Three belt axes in the machine each need a smooth return wheel opposite the motor. The toothed side of the belt runs on it.

Measure from the mounting plate's face. A fixed M5 post carries two 625 bearings (5 × 16 × 5 mm), side by side from 3.5 to 13.5 mm. The post's screw head, 8.5 mm across, sits on the outer bearing. The belt is 9 mm wide with its middle at 8.5 mm. Its strands must run parallel. The driving pulley has 24 teeth of 3 mm pitch, so the belt's pitch line is 22.9 mm across there; on a smooth wheel the belt rides on its teeth's tips, which lie 1.55 mm inside that line.

Each of the belt's two strands pulls with up to about 250 N. The wheel turns at up to 430 rpm, and the belt must not wander off. The wheel may not touch the plate. Clean, dry, indoors. 600 a year.

A wheel that runs out would make the belt's tension pulse, so tread and bearing seat are turned in one chucking. Aluminium is enough: the two strands' 500 N spread over the two bearings is 500/(16 × 10) = 3.1 MPa on the seat, and 1.9 mm of wall remains between seat and tread.

The tread is 19.8 mm across and 10 mm wide, which gives the belt 0.5 mm on each side. Rims of 26 mm stand 3.1 mm above the tread and keep it there. The wheel starts 2.5 mm from the plate.

The tread's size keeps the strands parallel: 22.9 − 2 × 1.55 = 19.8 mm carries the pitch line just as far out as the pulley does. A tread of 22.2 mm, the pulley's own size over its teeth, would carry it at 22.2 + 2 × 1.55 = 25.3 mm, and each strand would stand 1.2 mm too far out at the wheel. The designer of the belt drives is asked for belts one tooth, 3 mm, shorter than that larger tread would take.

The seat is bored to 16.02 mm from the outer end, with a lead-in. Both bearings go in from that side, against a lip of 13.5 mm bore that touches only the outer ring. They are bonded, because a press fit would take up the play of such small bearings. The open end leaves room for the screw head.

CAD program (OpenSCAD, mm):

```openscad
// Idler.

$fn = 96;

idler_tread = 19.8;                 // the pulley's pitch line, 22.9 across, less 1.55 of belt on each side
rim_d = 26;
rim = 1;
idler_z = [2.5, 14.5];
idler_seat = [16.02, 13.5];


// A body of revolution about z, from [diameter, z] corners.
module turned(profile) {
    rotate_extrude()
        polygon([for (p = profile) [p[0] / 2, p[1]]]);
}


module idler() {
    low = idler_z[0];
    high = idler_z[1];
    seat = idler_seat[0];
    shoulder = idler_seat[1];
    tread = idler_tread;

    // seat for two 625 bearings
    turned([
        [shoulder, low], [rim_d, low], [rim_d, low + rim],
        [tread, low + rim], [tread, high - rim],
        [rim_d, high - rim], [rim_d, high],
        [seat + 1, high], [seat, high - 0.5],
        [seat, low + rim], [shoulder, low + rim]
    ]);
}


idler();
```
